Dust must stay out of a small motor-driven slide on a rail trolley. The slide's cover has a slot for the moving carriage, and a flat shutter travels with the carriage above it. This part seals the gap between cover and shutter.

- Cover: slot 148 × 46 mm, in a flat area 82 mm wide.
- Shutter: 260 × 62 mm, smooth aluminium, centred on the slot at mid-travel.
- Gap between cover and shutter: 2.5 mm.
- Travel ±50 mm along the slot, at up to 100 mm/s. If a rubber end stop is fully pressed, 7 mm more.
- Drag must stay small beside the drive's 150 N, and the shutter must not be scratched.
- Rain, dust and metal grit.
- 12 a year, replaceable.

Felt suits a dry sliding seal: it gives under light pressure and doesn't scratch aluminium. The part is a flat frame, laser cut from 3 mm sheet and glued to the cover. In the 2.5 mm gap it is squeezed by 0.5, which keeps contact with little drag.

The opening matches the slot, 148 × 46. The frame is 8 wide all round, so it measures 164 × 62 and is just as wide as the shutter.

At the end of travel the shutter's trailing edge lies 130 − 50 = 80 from the slot's middle. The slot ends at 74, so 6 of the frame's 8 mm are still covered.

If the end stop is pressed by its full 7 mm, the edge reaches 73 and a 1 mm gap opens. I accept that, because it happens only in an overrun. Felt also soaks up water, so it is a part to replace.

CAD program (build123d, mm):

```python
"""Wiper."""

from build123d import *

STROKE = 50
NUT_BLOCK_L = 34
OVERRUN = 7  # past each end of the stroke, for the buffer to give
COVER_SLOT = (NUT_BLOCK_L + 2 * (STROKE + OVERRUN), 46)
WIPER_T = 3
WIPER_W = 8

with BuildPart() as wiper:
    with BuildSketch():
        RectangleRounded(COVER_SLOT[0] + 2 * WIPER_W, COVER_SLOT[1] + 2 * WIPER_W, WIPER_W)
        RectangleRounded(*COVER_SLOT, 1, mode=Mode.SUBTRACT)
    extrude(amount=WIPER_T)

result = wiper.part
```
